Six electronic units of a driverless forklift, 5 kg together, are mounted side by side on one carrier that lies against a steel bulkhead, and they give off heat through their backs. From the truck's middle and the units' common centre line, they sit at -290, -160, -15, 143, 241 and 326 mm. Each has two M5 × 10 screws through a 5 mm flange, above and below the line by 82, 67, 67, 57, 67 and 57 mm in that order. The outermost units end at -365 and 371 mm. The bulkhead has M5 threads at ±388 mm, 85 mm below the line and 25 mm above it; other equipment begins 107 mm below and 123 mm above, and the side walls are at ±458.7 mm. The truck runs indoors, and 300 carriers are built a year.

The carrier has to spread heat and hold threads. A flat aluminium plate does both: it conducts better than steel and passes the heat to the bulkhead over its whole back. 5052-H32 sheet is strong enough for 5 kg of units.

The unit screws reach 10 - 5 = 5 mm into it, about six turns of M5. At 6.35 mm thick, the plate keeps their ends off the bulkhead.

It measures 800 × 220 mm, from 100 mm below the units' line to 120 mm above, which fits between the other equipment. Its four fixing holes, 5.5 mm wide, lie outside the outermost units, so the screws can be reached with everything mounted.

The laser cuts the outline with 6 mm corner radii. The holes are then drilled and tapped in a jig, so all six units fit every plate.

The part in build123d (millimetres):

```python
"""Electrical panel.

x (y in the table of units) runs across the truck from its middle; y (z in the table) is the height above the floor, with the units' centre line at 1125.
The units sit on the face at z = 0; the face at z = 6.35 lies against the bulkhead.
"""

import math
from build123d import *

T6 = 6.35
SIDES = (-1, 1)
CLEAR = {3: 3.4, 4: 4.5, 5: 5.5, 6: 6.6, 8: 9, 10: 11, 12: 13.5, 16: 17}
PANEL_HALF, PANEL_Z = 400, (1025, 1245)
PANEL_SCREWS = [(s * 388, z) for s in SIDES for z in (1040, 1150)]
UNITS = {  # centre (y, z); width, height and depth; power studs and keyed sockets
    "Traction drive": ((-290, 1125), (150, 180, 62), (5, 3)),
    "Steering drive": ((-160, 1125), (76, 150, 40), (2, 5)),
    "Navigation controller": ((-15, 1125), (180, 150, 60), (1, 9)),
    "Safety controller": ((143, 1125), (120, 130, 70), (8, 8)),
    "Converter": ((241, 1125), (64, 150, 36), (2, 3)),
    "Pump controller": ((326, 1125), (90, 130, 48), (4, 3)),
    "Fuse holder": ((-405, 963), (96, 110, 42), (3, 1)),
    "First main contactor": ((-410, 740), (60, 100, 75), (2, 1)),
    "Second main contactor": ((-410, 605), (60, 100, 75), (2, 1)),
    "Charge contactor": ((-410, 470), (60, 100, 75), (2, 1)),
    "Precharge resistor": ((-335, 560), (36, 80, 20), (2, 0)),
    "Distributor": ((-110, 1288), (190, 80, 42), (7, 4)),
    "Sounder": ((290, 1288), (70, 80, 40), (0, 1)),
    "Branch fuse holder": ((38, 1288), (36, 80, 40), (1, 1)),
}
ON_PANEL = list(UNITS)[:6]


def path_edges(points, closed):
    """Lines through (u, v) points; a third number rounds that corner."""
    spots, runs = [Vector(p[0], p[1]) for p in points], []
    for i, p in enumerate(spots):
        if len(points[i]) < 3 or not points[i][2]:
            runs.append((p, None, p))
            continue
        a, b, r = (spots[i - 1] - p).normalized(), (spots[(i + 1) % len(spots)] - p).normalized(), points[i][2]
        half = math.radians(a.get_angle(b)) / 2
        runs.append((p + a * (r / math.tan(half)), p + (a + b).normalized() * (r / math.sin(half) - r), p + b * (r / math.tan(half))))
    edges = []
    for i, (start, mid, end) in enumerate(runs):
        if mid is not None:
            edges.append(Edge.make_three_point_arc(start, mid, end))
        onward = runs[(i + 1) % len(runs)][0]
        if (closed or i + 1 < len(runs)) and (onward - end).length > 1e-6:
            edges.append(Edge.make_line(end, onward))
    return edges


def filled(edges):
    face = Face(Wire(edges))
    return face if face.normal_at().Z > 0 else -face


def outline(points):
    return filled(path_edges(points, True))


def both_halves(points, axis=0):
    """The points, followed by their mirror image with that coordinate reversed."""
    return list(points) + [tuple(-v if k == axis else v for k, v in enumerate(p)) for p in points[::-1] if p[axis]]


def unit_screws(name):
    (y, z), (_, height, _), _ = UNITS[name]
    return [(y, z + s * (height / 2 - 8)) for s in SIDES]


with BuildPart() as panel:
    extrude(outline(both_halves([(PANEL_HALF, PANEL_Z[0], 6), (PANEL_HALF, PANEL_Z[1], 6)])), T6)
    with Locations(*PANEL_SCREWS):
        Hole(CLEAR[5] / 2)
    with Locations(*[p for name in ON_PANEL for p in unit_screws(name)]):
        Hole(2.5)

result = panel.part
```
